When a 690 V fuse switch opens under load, an arc follows the fuse blade forward out of its contact, and a stack of three of these parts per pole has to draw it in, split it and cool it. Each slides into a groove of a plastic chute, 19.92 mm wide, 1 mm high and 15.75 mm deep, and must not work loose. Measured from the groove's closed end, the blade, 6 mm thick and on the centre line, reaches to within 7.5 mm as it swings past on the cover's hinge, and moves nearly square to the part. The chute's side walls have windows from about 9.4 to 12.8 mm. The grooves follow each other every 2.6 mm. With nine in a switch, 540,000 are needed a year; the air may be damp.

Steel is what the job needs, since a magnetic plate pulls the arc into its notch. At 540,000 a year a blank from 1 mm DC01 strip, tumbled and zinc plated against damp, takes one stroke and no bending.

The plate is 20 mm wide, so it is a light press of 0.08 mm in its groove, and 15 mm long. A notch 8 mm wide leaves 1 mm on each side of the blade. It is 11 mm deep and ends 4 mm from the closed end, which is 3.5 mm beyond the blade's tip at its nearest, so the arc has somewhere to run.

Each side has a barb 0.4 mm high that rises from 9.5 to 12.5 mm and then ends square. It slides in on its slope and catches in the wall's window. The corners are rounded to 1 mm. At a pitch of 2.6 mm, 1.6 mm of air remains between plates.

CAD program (FreeCAD, mm):

```python
"""Arc plate."""

import FreeCAD as App
import Part
from FreeCAD import Vector

PLATE_W, PLATE_L, PLATE_T, PLATE_NOTCH, PLATE_YOKE = 20, 15, 1, 8, 4
PLATE_BARB = [(PLATE_W / 2, -12.5), (PLATE_W / 2 + 0.4, -12.5), (PLATE_W / 2, -9.5)]


def span(u0, u1, v0, v1):
    return Part.makeBox(u1 - u0, v1 - v0, PLATE_T, Vector(u0, v0, 0))


plate = span(-PLATE_W / 2, PLATE_W / 2, -PLATE_L, 0)
plate = plate.cut(span(-PLATE_NOTCH / 2, PLATE_NOTCH / 2, -PLATE_L, -PLATE_YOKE))
upright = [e for e in plate.Edges if e.BoundBox.ZLength > PLATE_T / 2]
plate = plate.makeFillet(PLATE_T, upright)

points = [Vector(x, y, 0) for x, y in PLATE_BARB]
barb = Part.Face(Part.makePolygon(points + points[:1])).extrude(Vector(0, 0, PLATE_T))
plate = plate.multiFuse([barb, barb.mirror(Vector(0, 0, 0), Vector(1, 0, 0))])

result = plate.removeSplitter()
Part.show(result)
```
